Two gears in one piece, please, for the middle of a toy robot's greased drive module. It turns freely on a 2 mm steel pin at about 255 rpm.

The pin stands between two case bosses with faces at z = ±8.2 mm; z = 0 is halfway.

- A PA6 pinion drives it: 13 teeth, module 0.5, profile shift +0.3, 10 mm away, with teeth from z = 1 to 7. The reduction is 27:13.
- It drives a PA6 gear: 30 teeth, module 0.6, profile shift -0.3, 12 mm away, between z = -8 and -3. The reduction is 3:1.

A worm of 3 mm radius lies across at z = 0, its nearest edge 6.6 mm from the pin. On the driving pinion's axis there is also a 5.5 mm radius wheel within z = ±1.

When the clutch slips, the cluster carries 0.026 N m. Yearly need: 120,000.

The large gear has 27 teeth and a tip radius of 7.1 mm, which would hit the worm at mid height. I put it at z = 3.6 to 6.6, 0.6 mm above the worm and within the driving pinion's teeth. Below it, an 8 mm drum passes the neighbouring wheel with 0.5 mm to spare.

The small pinion has 10 teeth, module 0.6, and covers the driven gear's full 5 mm. Its load is 26 / 3 = 8.7 N, roughly 10 MPa at the tooth root. The +0.3 profile shift thickens the roots, though ten teeth stay slightly undercut. About 1.4 mm of wall remains round the bore.

Both mating gears are PA6, so this one is acetal: unlike plastics wear less on each other. It is injection moulded and gated on the end of the hub, a step below the thrust ring, so no gate mark touches a tooth or the case.

The part in build123d (millimetres):

```python
"""Middle gear cluster."""

import math
from build123d import *

DRAFT = 1
GEAR_MODULE, OUTPUT_MODULE, PINION_SHIFT = 0.5, 0.6, 0.3
MIDDLE_WHEEL = 27
SECOND_PINION = 10
GEAR_ROOM = 8.2  # half the room between the bosses
GEAR_PIN = 2
GEAR_PLAY = 0.08
GEAR_HUB, THRUST_RING, GATE_STEP = 7, 3.4, 0.4  # a cluster is gated on its hub's end, outside the case's boss and a step below the ring that runs on it
MIDDLE_Z = (3.6, 6.6)  # the middle wheel passes above the worm
CLUTCH_Z = (-8, -6.6, -5, -3)
SIDES = (-1, 1)
CUT = Mode.SUBTRACT


def polar(r, angle):
    return r * math.cos(math.radians(angle)), r * math.sin(math.radians(angle))


def disc(d, x=0, y=0):
    with BuildSketch() as sketch:
        with Locations((x, y)):
            Circle(d / 2)
    return sketch.face()


def pad(face, z0, z1, mode=Mode.ADD, draft=DRAFT, on=Plane.XY):
    """Extrudes a sketch from z0 to z1 above the plane; it narrows on the way by its draft."""
    foot = Plane(on.offset(z0).origin, z_dir=on.z_dir * (z1 - z0))
    solid = Solid.extrude(on.offset(z0) * face, on.z_dir * (z1 - z0))
    if draft:
        solid = solid.draft([f for f in solid.faces() if abs(f.normal_at().dot(on.z_dir)) < 0.5], foot, draft)
    add(solid, mode=mode)


def gear(teeth, module, shift=0, backlash=0.08):
    """An involute gear of 20 degrees, with a tooth on +x; each flank is one arc."""
    alpha, pitch_r = math.radians(20), teeth * module / 2
    base, root, tip = pitch_r * math.cos(alpha), pitch_r - (1.25 - shift) * module, pitch_r + (1 + shift) * module
    involute = lambda a: math.tan(a) - a
    thick = module * (math.pi / 2 + 2 * shift * math.tan(alpha)) - backlash
    half = lambda r: math.degrees(thick / 2 / pitch_r + involute(alpha) - involute(math.acos(min(base / r, 1))))
    radii = (root, (root + tip) / 2, tip)
    with BuildSketch() as sketch:
        with BuildLine():
            for k in range(teeth):
                at = 360 * k / teeth
                rise, fall = ([polar(r, at + side * half(r)) for r in radii] for side in SIDES)
                ThreePointArc(*rise)
                Line(rise[2], fall[2])
                ThreePointArc(*reversed(fall))
                Line(fall[0], polar(root, at + 360 / teeth - half(root)))
        make_face()
    return sketch.face()


def gear_hub(start, way):
    end = way * (GEAR_ROOM - 0.2)
    pad(disc(GEAR_HUB), start, end - way * GATE_STEP)
    pad(disc(THRUST_RING), end - way * GATE_STEP, end)


with BuildPart() as cluster:
    pad(gear(MIDDLE_WHEEL, GEAR_MODULE, -PINION_SHIFT), *MIDDLE_Z, draft=0)
    pad(disc(8), MIDDLE_Z[0], CLUTCH_Z[-1] + 0.5)
    pad(gear(SECOND_PINION, OUTPUT_MODULE, PINION_SHIFT, backlash=0.04), CLUTCH_Z[-1] + 0.5, 0.2 - GEAR_ROOM, draft=0)
    gear_hub(MIDDLE_Z[1], 1)
    pad(disc(GEAR_PIN + GEAR_PLAY), -GEAR_ROOM, GEAR_ROOM, CUT, 0)

result = cluster.part
```
